- The end of a robot pipettor: it picks up disposable tips, passes air to them, and is the electrode that senses liquid through a conductive tip.
- Tip: bore tapers 1 in 10, from 5.22 mm at the rim to 4.52 mm 7 mm down. Seating takes up to 30 N. A tip may stand 0.9 mm aside.
- Tips are stripped under a fork, 6.35 mm wide and 6 mm thick, that lies 1 mm above the rim.
- Above is an acetal barrel. From its lower face: M8 x 1 inside, 18.6 mm deep; flat floor at 20.1 mm, where a 3.5 mm cylinder starts. The piston, 3 mm, comes down to 23.7 mm. The joint must be airtight.
- A ring terminal for M8, 14 mm across and 0.8 thick, must make contact.
- Wiped daily; 300 a year.

It must conduct, resist cleaning and hold a smooth taper, so I turn it from 303 stainless bar.

The taper is 1 in 10 and starts 1.5 mm up, 4.75 mm across. That is 0.08 mm over the tip's bore at that height, so it wedges. Below it the nose narrows to 3.4 mm; against a 5.22 mm rim that forgives 0.9 mm of offset. Above the grip the shank stays 5.4 mm up to 15 mm from the end. The fork lies between 8 and 14 mm, so it passes the shank freely.

An 11 mm knurled flange clamps the terminal against the barrel. The M8 x 1 thread is 16 mm long, two diameters, because acetal threads are weak.

At the top, a 1.2 mm O-ring sits in a 0.95 mm gap, squeezed 21%. A 3.4 mm spigot holds it from inside and centres the cone in the cylinder. It enters by 1.2 mm and stops 2.4 mm below the piston. The air passage is 2.6 mm, drilled from both ends.

The model, in build123d:

```python
"""Cone. The taper takes 50 and 200 ul conductive tips, and the nose finds one that stands 0.9 aside; the flange is knurled. The cone's lower end is z = 0, and the barrel's lower face lies above it at z = 19.3."""

from build123d import *

ADD = Mode.ADD
CUT = Mode.SUBTRACT
DOWN = (0, 0, -1)
BARREL_Z = (19.3, 81.5)
CONE_SEAT = 39.4
CONE_SEAL_GAP = 0.95
CONE_SPIGOT = (3.4, 1.2)
SENSING_LUG = (14, 0.8, 16)  # ring terminal DIN 46234 for M8: diameter, thickness, reach
CONE_D = 4.6
CONE_TAPER = 0.1
CONE_NOSE = (3.4, 1.5)
CONE_BORE = 2.6
CONE_FLANGE = 11
CONE_FLANGE_Z = 16
CONE_M = 8
CONE_THREAD = (20.3, 36.3)
NOSE_D = 6.6


def facing(at, way, x_dir=None):
    """The place at a point whose own z runs along way."""
    return Plane(origin=at, z_dir=way, x_dir=x_dir).location


def outline(points, mode=ADD):
    """A closed outline in the open sketch; a third number rounds that corner."""
    face = Face(Wire.make_polygon([p[:2] for p in points]))
    for p in points:
        if len(p) > 2 and p[2]:
            face = face.fillet_2d(p[2], [face.vertices().sort_by_distance(p[:2])[0]])
    add(face if face.normal_at().Z > 0 else -face, mode=mode)


def pegs(points, way, d, length, mode=ADD):
    """Cylinders that stand on the points and run along way."""
    with Locations(*[facing(p, way) for p in points]):
        Cylinder(d / 2, length, align=(Align.CENTER, Align.CENTER, Align.MIN), mode=mode)


def drilled(points, face, d, depth):
    """Holes into the face that looks along `face`."""
    pegs(points, -Vector(face), d, depth, CUT)


def turned(profile):
    """A body of revolution about z, from (radius, z) points."""
    with BuildSketch(Plane.XZ) as section:
        outline(profile)
    revolve(section.sketch, Axis.Z)


r, seat, (start, end), nose, face = CONE_D / 2 + CONE_TAPER / 2 * 8, BARREL_Z[0] - SENSING_LUG[1], CONE_THREAD, NOSE_D / 2, CONE_SEAT - CONE_SEAL_GAP
spigot, top = CONE_SPIGOT[0] / 2, CONE_SEAT + CONE_SPIGOT[1]
with BuildPart() as part:
    turned([(0, 0), (CONE_NOSE[0] / 2, 0), (CONE_D / 2 + CONE_TAPER / 2 * CONE_NOSE[1], CONE_NOSE[1]), (r, 8), (r, CONE_FLANGE_Z - 1), (CONE_FLANGE / 2, CONE_FLANGE_Z), (CONE_FLANGE / 2, seat),
            (nose, seat), (nose, start), (CONE_M / 2, start), (CONE_M / 2, end), (nose, end + 0.7), (nose, face), (spigot, face), (spigot, top - 0.4), (spigot - 0.15, top), (0, top)])
    drilled([(0, 0, 0)], DOWN, CONE_BORE, top)

result = part.part
```
